Needed: 144,000 cutting tips a year for a circular blade that saws steel bar at 120 m/min under oil mist.

Datum: middle of the cutting edge, at radius 142.5 mm.

- Seat, in a 1.75 mm steel plate: the back wall leans 5° forward at the top, and the floor is square to it. They meet 2.85 mm behind and 3.02 mm below the edge, with an R1.18 corner. The wall's top is 0.69 mm below the edge; the floor ends 0.73 mm ahead of it.
- Cut a slot 2.0 mm wide, 0.1 mm deeper at each pass, without the sides rubbing.
- Part the chip into strips narrower than the slot. Any ridge left must lie left of centre, where the next tip clears it.
- Remove the ridge left by the tip ahead, 0.15 to 0.55 mm right of centre.
- Coil the chip into a gullet 5.5 mm deep with an R2 root.
- Load on the edge: 500 N rearward, 250 N inward.

Steel at 120 m/min calls for a hard edge that keeps its strength hot, so the tip is tungsten carbide. At 144,000 a year it is pressed and sintered to one constant outline, then diamond ground where it cuts.

Foot and back stand 0.08 mm off the seat walls, with an R1.1 heel, which leaves an even film for silver braze.

Carbide chips easily, so a 0.3 mm land at −20° and 0.12 mm corner chamfers enter first. Behind them a +10° face, an R1 hollow and two guide faces at 30° and 20° from radial coil the chip. The top clears at 8°. The sides narrow 1.2° downward and 0.5° rearward.

A half-round groove of R0.2, centred 0.35 mm left of the middle, parts the chip. Its floor is 0.19 mm under the edge, nearly twice the feed, so it still parts the chip as the edge wears. It runs straight through the top, 0.12 mm above the seat's back wall, so the wheel misses the plate.

The part in build123d (millimetres):

```python
"""Left tip."""

from math import radians, tan
from build123d import *

KERF = 2.0
SEAT_LEAN = 5  # the seat's back wall, degrees from radial
TIP_H, TIP_L, HEEL_R = 2.6, 3.5, 1.1  # its brazed back and foot; the heel suits a 2 mm seat cutter
LAND_RAKE, LAND_L = -20, 0.3  # strengthens the edge
FACE_RAKE, FACE_L = 10, 0.85  # with the guide, it curls the chip to a radius of 2.3
HOLLOW_R = 1.0  # turns the chip onto the guide faces
GUIDE_ANGLE, GUIDE_L = 30, 1.0  # curls the chip
LOWER_GUIDE_ANGLE, LOWER_GUIDE_L = 20, 0.9  # keeps the coil off the gullet's floor
NOSE_R = 0.5
TOP_CLEARANCE = 8
SIDE_RELIEF_DOWN, SIDE_RELIEF_BACK = 1.2, 0.5
CORNER_CHAMFER = 0.12
GROOVE_OFFSET = 0.35  # splits the chip, left and right in turn
GROOVE_R = 0.2  # half round, twice as deep as the full feed
LEFT, RIGHT = -1, 1  # along z, looking the way the tip cuts


def way(angle):
    return Vector(1, 0).rotate(Axis.Z, angle)


def meet(p, along_p, q, along_q):
    """Where two lines in the blade's plane cross."""
    return p + along_p * ((q - p).cross(along_q).Z / along_p.cross(along_q).Z)


EDGE = Vector(0, 0)
SEAT_ALONG, SEAT_UP = way(-SEAT_LEAN), way(90 - SEAT_LEAN)
TOP_ALONG, TOP_UP = way(TOP_CLEARANCE), way(90 + TOP_CLEARANCE)
LAND_END = EDGE + way(-90 - LAND_RAKE) * LAND_L
HOLLOW = LAND_END + way(-90 - FACE_RAKE) * FACE_L
GUIDE_END = HOLLOW + way(GUIDE_ANGLE - 90) * GUIDE_L
NOSE = GUIDE_END + way(LOWER_GUIDE_ANGLE - 90) * LOWER_GUIDE_L
HEEL = meet(NOSE - SEAT_ALONG * TIP_L, SEAT_UP, EDGE, TOP_ALONG) - SEAT_UP * TIP_H
TOE = HEEL + SEAT_ALONG * TIP_L


def tip_outline(stock=0):
    """The tip from the side, with any grinding stock on its top and land."""
    top, land, down_land = TOP_UP * stock, way(-LAND_RAKE) * stock, LAND_END - EDGE
    back = meet(HEEL, SEAT_UP, top, TOP_ALONG)
    edge = meet(top, TOP_ALONG, land, down_land)
    land_end = meet(land, down_land, HOLLOW, HOLLOW - LAND_END)
    with BuildSketch() as outline:
        with BuildLine():
            Polyline(back, edge, land_end)
            FilletPolyline(land_end, HOLLOW, GUIDE_END, radius=HOLLOW_R)
            FilletPolyline(GUIDE_END, NOSE, TOE, radius=NOSE_R)
            FilletPolyline(TOE, HEEL, back, radius=HEEL_R)
        make_face()
    return outline.sketch


def flank_planes(side):
    """The relieved side of a tip and the 45 degree chamfer above it, facing outward."""
    corner = Vector(0, 0, side * KERF / 2) - TOP_UP * CORNER_CHAMFER
    relief = (-tan(radians(SIDE_RELIEF_BACK)), -tan(radians(SIDE_RELIEF_DOWN)), side)
    return [Plane(corner, z_dir=relief), Plane(corner, z_dir=TOP_UP + (0, 0, side))]


def groove_plane(side):
    """Across the groove at the cutting edge, with its origin on the groove's axis and x out of the top."""
    return Plane((0, 0, side * GROOVE_OFFSET), x_dir=TOP_UP, z_dir=TOP_ALONG)


groove_side = LEFT

outline = tip_outline()
with BuildPart() as tip:
    extrude(outline, amount=KERF, both=True)
    for plane in flank_planes(LEFT) + flank_planes(RIGHT):
        split(bisect_by=plane, keep=Keep.BOTTOM)
    with BuildSketch(groove_plane(groove_side)):
        Circle(GROOVE_R)
    extrude(amount=TIP_L, both=True, mode=Mode.SUBTRACT)

result = tip.part
```
